A toy robot's boots roll along the floor: driven wheels at the heel, free rollers under the toe. Two of these rollers sit side by side in each boot, four per robot, 400,000 a year.
- Pin: steel, 2.0 mm, fixed, 5 mm above the floor
- The boot's bosses face each other 20.6 mm apart on the pin. The two rollers share that length and run against the bosses, with no other parts between
- Opening in the sole: 11.2 mm long at its narrowest, its sides 20.6 mm apart
- Load: about 13 N each when someone presses 110 N on the robot's head; about 0.7 N in use
- Must turn freely, and slide sideways when the robot steers
- Dusty indoor floors, no upkeep

The pin's height fixes the diameter at 10 mm, which leaves at least 0.6 mm before and behind in the opening. The tread is 4.5 mm wide and sits at the outer end, so a boot's pair stands as far apart as the sole allows.

The hub is 10 mm long, more than twice the tread. Two hubs meet in the middle of the boot and space the rollers without washers. The length also keeps the roller straight: 0.2 mm of play on the pin lets it tilt by about 1°, against 2.5° for a hub as short as the tread. Under 13 N the bore carries 13 / (2 × 10) = 0.65 MPa on average, and more under the tread.

Acetal runs dry on steel and slides easily over a floor. The piece is injection moulded as hub, 1.4 mm web and thin rim, so it cools evenly. The gate sits in a dimple 0.5 mm deep in the flat face, where its stub cannot rub on the boss.

CAD program (CadQuery, mm):

```python
"""Roller, stood on its flat outer face: the pin's axis is z, and the face at z = 0 runs against the boot's boss."""

import math
import cadquery as cq

BOSS_DRAFT = 0.6
LEAD_IN = 0.3
GEAR_PIN = 2
ROLLER_D = 10
ROLLER_W = 10
DIMPLE_AT, DIMPLE_D, DIMPLE_DEEP = 2.8, 2.2, 0.5  # it sinks the stub of a roller's gate below the face that runs on the boot


def slope(degrees):
    return math.tan(math.radians(degrees))


def spoked(d, width, hub, inside):
    """A sketch to revolve: hub and rim on a web at z = 0."""
    r, b, lean = d / 2, inside / 2, slope(BOSS_DRAFT)
    return cq.Workplane("XZ").polyline([(b, 0.2), (b + 0.2, 0), (r, 0), (r - width * lean, width - LEAD_IN), (r - LEAD_IN, width), (r - 1.2, width), (r - 1.3, 1.4), (b + 1.3, 1.4), (b + 1.15, hub), (b + 0.2, hub), (b, hub - 0.2)]).close()


def make_roller():
    roller = spoked(ROLLER_D, 4.5, ROLLER_W, GEAR_PIN + 0.2).revolve(360, (0, 0, 0), (0, 1, 0))
    dimple = cq.Workplane("YX", origin=(DIMPLE_AT, 0, DIMPLE_DEEP)).circle(DIMPLE_D / 2).extrude(1, taper=-10)
    return roller.cut(dimple)


result = make_roller()
```
